The back of a cleanroom scanner box needs closing on both sides of a moving tongue. One part, used twice by turning it end for end, should do it: 240 a year.

Take depth from the box's front face, Y from its centre plane and Z from mid-height. The box is 200 wide and 274 high, and its rear edges lie at depth 98.5. They have M3 threads at Y 20, Z ±133.75, and at Y 96, Z 0 and ±95. The end plates' inner faces are at Z ±130.5.

The tongue is 8 thick, centred on Y 0, and slides along Z over almost the whole height. Screw heads and fittings on it stand out to Y 10, but only as far back as depth 88.5. Keep dust from the drive inside from blowing straight out. The cover carries no load beyond handling.

A flat sheet would leave a raw edge beside the tongue. I fold that edge inward instead: the lip stiffens the long free side and catches dust that flies out at a slant.

The lip alone does not keep dust from blowing straight out: between the two lips the slot stays open, 11 mm wide, wherever the tongue is not. Suction therefore holds the dust in. I ask the wall's designer for a hose port of 20 mm bore in the wall at Y −100, at depth 50 and Z 50, and the machine's designer for at least 6 m³/h from it to the exhaust; air then enters the slot's 2900 mm² at over 0.5 m/s. Dust is kept in only while this suction runs, so the scanner must not run without it. The cover itself needs no hole for the port.

The lip's face stands 5.5 mm from the centre plane, 1.5 mm clear of the tongue. It reaches 10 mm in from the outer surface, to depth 90, and so stops 1.5 mm short of the passing screw heads. It is 258 mm long, which leaves 1.5 mm to each end plate.

The material is 1.5 mm 5052-H32, laser-cut and folded. This alloy takes an inside radius of one thickness, where 6061-T6 would be likely to crack.

The five 3.4 mm holes are symmetrical about mid-height. Turned end for end, the same blank and the same fold therefore serve the other half.

The part in CadQuery (millimetres):

```python
"""Scanner cover. Half of the back; its lip lines one side of the tongue's slot"""

import cadquery as cq

CLEAR = {2: 2.4, 2.5: 2.9, 3: 3.4, 4: 4.5, 5: 5.5}
BOX_H, BOX_W, END_T = 274, 200, 6.5
BOX_D = 98.5
WALL_T = 8
SHEET_T = 1.5
INNER_H = BOX_H - 2 * END_T
PANEL_END_Y, PANEL_WALL_Z = 20, (-95, 0, 95)  # cover screws
SLOT_HALF, LIP_H, LIP_GAP = 5.5, 10, 1.5  # half the width of the tongue's slot; the lip's reach from the outer surface; its gap to each end plate

PANEL_HOLES = [(PANEL_END_Y, side * (BOX_H - END_T) / 2) for side in (-1, 1)] + [((BOX_W - WALL_T) / 2, z) for z in PANEL_WALL_Z]

bend = SLOT_HALF + 2 * SHEET_T
cover = (
    cq.Workplane("YZ", origin=(BOX_D, 0, 0))
    .moveTo(bend + 1, -BOX_H / 2)
    .rect(BOX_W / 2 - bend - 1, BOX_H, centered=False)
    .extrude(SHEET_T)
    .edges("|X")
    .fillet(1)
    .faces(">X")
    .workplane(origin=(0, 0, 0))
    .pushPoints(PANEL_HOLES)
    .hole(CLEAR[3])
)

outer = BOX_D + SHEET_T
lip = (
    cq.Workplane("XY")
    .moveTo(outer, bend + 1)
    .lineTo(BOX_D, bend + 1)
    .lineTo(BOX_D, bend)
    .tangentArcPoint((-SHEET_T, -SHEET_T))
    .lineTo(outer - LIP_H, SLOT_HALF + SHEET_T)
    .lineTo(outer - LIP_H, SLOT_HALF)
    .lineTo(outer - 2 * SHEET_T, SLOT_HALF)
    .tangentArcPoint((2 * SHEET_T, 2 * SHEET_T))
    .close()
    .extrude(INNER_H / 2 - LIP_GAP, both=True)
)

result = cover.union(lip)
```
